Mud and clippings must be kept off the centre screw of a robotic mower's drive wheel by a cover that also finishes the wheel's face, yet comes off for service with a small screwdriver. Taking the wheel web's outer face as zero, the cover enters an ASA ring of 139.2 mm bore whose lower edge is 4 mm and upper edge 8.3 mm above the web; the screw's head rises to 8 mm on the axis, and the tyre's outer face, which the cover shouldn't pass, lies at 15 mm. A 5 mm hole through the web, 62.5 mm from the axis, lets a screwdriver reach the cover from behind. It sees sun, rain and knocks from kerbs, and 40,000 are made a year.

Five short barbs hold the cap, so it needs no screws. Each is 8 mm wide and reaches about 0.45 mm under the ring's lower edge, and the thin wall flexes as they pass. The holding force is to be tested.

The cap is moulded in ASA, which keeps its colour in the sun. The mould parts exactly at the crest of the barbs, so both halves draw straight off them and no slide is needed.

The wall is 2.2 mm. The dome stands 14.5 mm above the web at its centre, just inside the tyre's face, and clears the screw's head by more than 4 mm. Five pockets sink into it, with the barbs between them. The underside follows the pockets, so the wall stays even and doesn't show sink marks. A notch in the edge over one barb takes the screwdriver, which presses that barb in but leaves the other four caught.

The cap comes off from behind: a screwdriver through the hole in the web pushes it out of the ring. For this the barbs' upper faces slope by 45°, so they slide off the ring's edge at any friction below tan 45° = 1, and ASA on ASA has about 0.5. Faces of only 18° would lock, as their limit is tan 18° = 0.32. From the crest, 3.4 mm above the web, the faces rise 0.45 mm to the ring's edge, which leaves 4 − 3.4 − 0.45 = 0.15 mm between them. The force that it takes to push the cap off is to be tested along with the holding force.

CAD program (CadQuery, mm):

```python
"""Wheel cap. z = 0 is the wheel's inner face and z points outward; the web's outer face, from which the brief measures, lies at WEB_Z."""

import math
import cadquery as cq


def slope(degrees):
    return math.tan(math.radians(degrees))


def pad(x, y, z0, z1, length, width, draft=1.0):
    """An oblong block or core, length x width at z1, that widens by its draft towards z0."""
    more = abs(z1 - z0) * slope(draft)
    return (
        cq.Workplane("XY", origin=(x, y, z1))
        .rect(length, width)
        .workplane(offset=z0 - z1)
        .rect(length + 2 * more, width + 2 * more)
        .loft(ruled=True)
    )


def turned(points):
    """A half section (r, z), revolved about z."""
    return cq.Workplane("XZ").polyline(points).close().revolve(360, (0, 0, 0), (0, 1, 0))


def inset(points, z, by):
    """An anticlockwise, convex outline (x, y, corner radius) at the height z, moved in."""
    tips = [cq.Vector(x, y, 0) for x, y, _ in points]
    up = cq.Vector(0, 0, 1)
    wire = cq.Workplane("XY", origin=(0, 0, z))
    for k, p in enumerate(tips):
        r = points[k][2]
        a = (p - tips[k - 1]).normalized().cross(up)
        b = (tips[(k + 1) % len(tips)] - p).normalized().cross(up)
        centre = p - (a + b) * (r / (1 + a.dot(b)))
        start, middle, end = (centre + n * (r - by) for n in (a, (a + b).normalized(), b))
        wire = wire.lineTo(start.x, start.y) if k else wire.moveTo(start.x, start.y)
        wire = wire.threePointArc((middle.x, middle.y), (end.x, end.y))
    return wire.close().val()


def prism(points, z0, z1, in0=0.0, in1=0.0):
    """An outline (x, y, corner radius) from z0 to z1, moved in by in0 and in1 there."""
    return cq.Workplane(obj=cq.Solid.makeLoft([inset(points, z0, in0), inset(points, z1, in1)], True))


def around(count, solid, start=0.0):
    ring = cq.Workplane("XY")
    for k in range(count):
        ring = ring.add(solid.rotate((0, 0, 0), (0, 0, 1), start + 360 * k / count))
    return ring


WEB_Z = 23
CAP_R = 69.5
POCKETS = 5
CAP_BARB_Z, CAP_BARB_W = 26.4, 8  # crest and width of the barbs that hold the cap in the ring, one between each two pockets


def dome(w):
    if w:
        side = [(CAP_R - w, WEB_Z - 1), (0, WEB_Z - 1)]
    else:
        side = [(CAP_R - 0.1, CAP_BARB_Z), (CAP_R - 0.3, WEB_Z), (0, WEB_Z)]
    return (
        cq.Workplane("XZ")
        .moveTo(0, 37.5 - w)
        .threePointArc((CAP_R / 2, 36 - w), (CAP_R - 0.3 - w, 31.5 - w * 0.8))
        .polyline(side, includeCurrent=True)
        .close()
        .revolve(360, (0, 0, 0), (0, 1, 0))
    )


def sharp(edge):
    """The hollow's edges above the web, without the dome's seam and the smooth joints that climb the pocket walls."""
    ends = (edge.startPoint(), edge.endPoint())
    low, high = sorted(p.z for p in ends)
    seam = min(math.hypot(p.x, p.y) for p in ends) < 1
    joint = low < 28 and high > 30
    return low > WEB_Z and not seam and not joint


pocket = [(28, 0, 9), (36, -14, 7), (76, -26, 5), (76, 26, 5), (36, 14, 7)]
hollow = (
    dome(2.2)
    .rotate((0, 0, 0), (0, 0, 1), 180 / POCKETS)
    .cut(around(POCKETS, prism(pocket, 27.4, 39, 1.6, -4.6)), clean=False)
    .edges()
    .filter(sharp)
    .fillet(1.1)
)

barb = turned(
    [(CAP_R - 0.3, WEB_Z), (CAP_R + 0.5, 25.4), (CAP_R + 0.55, CAP_BARB_Z), (CAP_R - 1, CAP_BARB_Z + 1.55)]
).intersect(pad(CAP_R, 0, CAP_BARB_Z + 2, WEB_Z - 1, 6, CAP_BARB_W))  # its upper face slopes by 45 degrees, to slide off the ring's edge when the cap is pushed from behind

recess = prism(pocket, 29.6, 39, 3.4, -2.2).faces("<Z").edges().fillet(1.1)
groove = turned([(16.6, 36.4), (17.6, 36.4), (17.8, 39), (16.4, 39)])
notch = pad(CAP_R, 0, 39, 28.5, 2.6, 6, draft=2).rotate((0, 0, 0), (0, 0, 1), 540 / POCKETS)  # a notch in which a screwdriver presses the barb below it inward

cap = (
    dome(0)
    .union(around(POCKETS, barb, 180 / POCKETS), clean=False)
    .cut(around(POCKETS, recess), clean=False)
    .cut(groove, clean=False)
    .cut(hollow, clean=False)
    .cut(notch, clean=False)
)

result = cap
```
